Each side of the vehicle has a closed box over the track, between hull and roof lip, and its outer side is still open. Please close it, and give the crew a place to grip there with a gloved hand; reckon with a pull of 500 N.

Positions are y rearward from the vehicle's datum and z above the floor. The roof lip is 5 mm thick and ends at z 645; at the rear it stops at y 600. The new part continues it downward, flush outside. The box is a bent sheet whose outer face runs through y/z 86/549, 182/496, 428/496 and 594/579, and goes straight up at both ends. A partition crosses it at y 200 to 204. The room ahead of that holds a power socket and must stay dry; the room behind is drained. Forty a year, sprayed with mud.

The lip's thickness settles this one: a flat 5 mm plate of 5052-H32 butts against it at z 645 and is flush on both faces. It is laser-cut, needs no bend, and the same piece fits left and right.

Its outline follows the box but stands about 6 mm outside it, which gives a ledge for the weld at both ends and below. The lower corners are rounded to 10 mm.

The grip is a slot 110 by 36 mm, long enough for four gloved fingers. It is centred at y 290, z 612, so it begins at y 235, 31 mm behind the partition, and opens only the drained room. Above it 15 mm of plate remains below the seam. That strip carries the 500 N. Bending decides, and a pull straight outward is the worst: spread over the slot's length, with the strip held at both ends, it gives a moment of 500 × 110 / 12 = 4583 Nmm on a section modulus of 15 × 5² / 6 = 62.5 mm³, so 73 MPa. 5052 softened by the weld yields at about 90 MPa, and the lip, welded along the whole top of the strip, takes a share of the load as well.

One joint can't be welded: the partition's outer edge only butts against this plate, and no torch reaches it once the box is closed. Left bare, it lets spray from the grip creep into the dry room. So after welding and painting, that edge is sealed over its full height with a 6 mm bead of polyurethane sealant, laid through the slot. The joint's lower end is about 105 mm from the slot and lies against the plate's inner face, which a straight nozzle misses, so the nozzle is long and bent at its tip. The bead is laid blind. Once it has cured, and before the socket is fitted, the grip is hosed and the dry room looked into through the socket's opening; if water shows, the bead is gone over again.

The part in build123d (millimetres):

```python
"""Skirt, drawn flat: x is the vehicle's y, y is its z above the floor, and the thickness runs along z."""

from functools import cache
from build123d import *

HULL_T = 5
LIP_Z = 645
LIP_END = 600
SKIRT = [(80, 545), (180, 490), (430, 490), (LIP_END, 575)]


def outline(points, plane=Plane.XY):
    """A face through (u, v) or (u, v, corner radius)."""
    if sum(a[0] * b[1] - b[0] * a[1] for a, b in zip(points, [*points[1:], points[0]])) < 0:
        points = points[::-1]
    with BuildSketch() as sketch:
        Polygon(*[p[:2] for p in points], align=None)
        for u, v, *radius in points:
            if radius:
                fillet(sketch.vertices().sort_by_distance((u, v, 0))[0], radius[0])
    return plane * sketch.sketch


@cache
def make_skirt():
    with BuildPart() as part:
        extrude(outline([(SKIRT[0][0], LIP_Z), *[(*p, 10) for p in SKIRT], (LIP_END, LIP_Z)]), HULL_T)
        with BuildSketch():
            with Locations((290, 612)):
                SlotOverall(110, 36)  # hand hold; the partition's edge is sealed through it
        extrude(amount=HULL_T, mode=Mode.SUBTRACT)
    return part.part


result = make_skirt()
```
